This is the face that a drone gimbal shows to its aircraft each time it is plugged in. It lies on a flat aluminium body 29 mm across, inside a turning ring of 29.3 mm bore, and must let through a connector housing of 22.8 x 7 mm, centred on the axis with its long side along x, whose end stands 0.8 mm above the body. Two steel locating pins enter 3 mm holes in the body at x = 0, y = ±11.4 mm and will often be offered up slightly off line; the face sees rain and grit but carries no landing load, nothing may stand proud of it, and 1,500 are needed a year.

Steel pins would soon mark soft aluminium, so the face is a separate plate of 304 stainless. It is flat, which makes laser cutting the cheapest way to the outline and slot; only the four small holes need drilling and countersinking.

At 1 mm thick, the plate keeps the connector's end 0.2 mm below the surface. Its 29 mm diameter leaves 0.15 mm a side to the turning ring, and the 23.2 x 7.4 mm slot leaves 0.2 mm a side round the housing. The pin holes are 3 mm, opened to 3.6 mm at the face so that a pin offered off line finds its way in.

Two countersunk M1.6 screws hold the plate flush. They sit at 12.9 mm radius, 14° round from the pins, because the slot takes the middle. That leaves only about 0.35 mm of face outside each countersink, which is acceptable as the screws merely hold the plate down.

The part in CadQuery (millimetres):

```python
"""Bayonet plate."""

from math import cos, radians, sin
import cadquery as cq

LEAD_IN = 0.3
M16_CLEAR = 1.8
FLAT_HEAD_D = 2.4  # JIS B1111 no. 0 countersunk M1.6
SINK_D = FLAT_HEAD_D + 0.1
FACE_D, FACE_T, SLOT = 29, 1, (23.2, 7.4)
LOCATOR_R = 11.4
LOCATOR_D = 3
FACE_SCREW_R, FACE_SCREW_ANGLES = 12.9, (104, 284)


def polar(r, angle):
    return r * cos(radians(angle)), r * sin(radians(angle))


FACE_SCREW_POINTS = [polar(FACE_SCREW_R, a) for a in FACE_SCREW_ANGLES]
LOCATOR_POINTS = [(0, LOCATOR_R), (0, -LOCATOR_R)]

slot = cq.Workplane("XY").rect(*SLOT).extrude(FACE_T).edges("|Z").fillet(0.3)

plate = (
    cq.Workplane("XY")
    .circle(FACE_D / 2)
    .extrude(FACE_T)
    .cut(slot)
    .faces(">Z")
    .workplane(origin=(0, 0, FACE_T))
    .pushPoints(LOCATOR_POINTS)
    .cskHole(LOCATOR_D, LOCATOR_D + 2 * LEAD_IN, 90)
    .faces(">Z")
    .workplane(origin=(0, 0, FACE_T))
    .pushPoints(FACE_SCREW_POINTS)
    .cskHole(M16_CLEAR, SINK_D, 90)
)

result = plate
```
